We need the foot of a medical scanner's column, 150 a year. Datum is the column's axis on the floor, with y towards the wall.

The wall is at y = 144 and its skirting board is up to 20 mm thick; into the room you may go to y = −306. The pillar has M10 threads, 27 mm deep, at x ±66, y 16 and 54. A bar that holds the cover has clearance holes for M6 screws, put in from above, at x ±45, y −72. The round cover has a radius of 104 mm and ends 13 mm above the floor; floor anchors are M12 and must be reachable with the cover on. Two brackets also tie the pillar to the wall, 350 and 1565 mm above the floor.

Above the plate stand 85 kg, whose centre of gravity moves up to 120 mm forward or 100 mm sideways with the arm. It should not tip while the fitter drills. Floors get mopped daily.

The centre of gravity moves mainly forward or to the side, so the plate is moved into the room. It is 360 mm square and runs from y = 119, 5 mm clear of the thickest skirting, to y = −241. With the load 120 mm forward, 121 mm remain to the front edge, and sideways 80 mm remain. The column therefore stands unaided, but only while nobody pushes it: with the arm sideways, 85 kg at 80 mm and the plate's own 12 kg at 180 mm hold it with 88 N m, so 44 N at its top, 2 m up, tips it. The upper bracket must be screwed to the wall before the fitter drills the floor.

Mild steel, 12 mm thick, is laser-cut, drilled and powder-coated against mop water. The pillar's screws come from below, so their heads are countersunk 5.7 mm, which leaves 6.3 mm of steel under them. The same thickness gives the M6 threads two diameters of length.

The four 14 mm anchor holes are 290 mm apart. The nearest are 168 mm from the axis, so 64 mm outside the cover, with room for a socket. The corners are rounded to 30 mm.

The part in CadQuery (millimetres):

```python
"""Floor plate."""

import cadquery as cq

FLOOR_SIDE = 360
FLOOR_T = 12
FLOOR_Y = -61
FLOOR_CORNER = 30
ANCHOR_PITCH = 290
PORTS = [(x, y) for x in (-66, 66) for y in (16, 54)]  # screw ports, M10
FOOT_SCREWS = [(-45, -72), (45, -72)]

plate = (
    cq.Workplane("XY", origin=(0, FLOOR_Y, 0))
    .box(FLOOR_SIDE, FLOOR_SIDE, FLOOR_T, centered=(True, True, False))
    .edges("|Z")
    .fillet(FLOOR_CORNER)
    .faces(">Z")
    .workplane(origin=(0, FLOOR_Y, FLOOR_T))
    .rarray(ANCHOR_PITCH, ANCHOR_PITCH, 2, 2)
    .hole(14)  # M12 floor anchors
)

# M6 threads, plain at the major diameter
plate = (
    plate.faces(">Z")
    .workplane(origin=(0, 0, FLOOR_T))
    .pushPoints(FOOT_SCREWS)
    .hole(6)
)

# M10 clearance holes, countersunk from below, where the local y axis is reversed
plate = (
    plate.faces("<Z")
    .workplane(origin=(0, 0, 0))
    .pushPoints([(x, -y) for x, y in PORTS])
    .cskHole(11, 22.4, 90)
)

result = plate
```
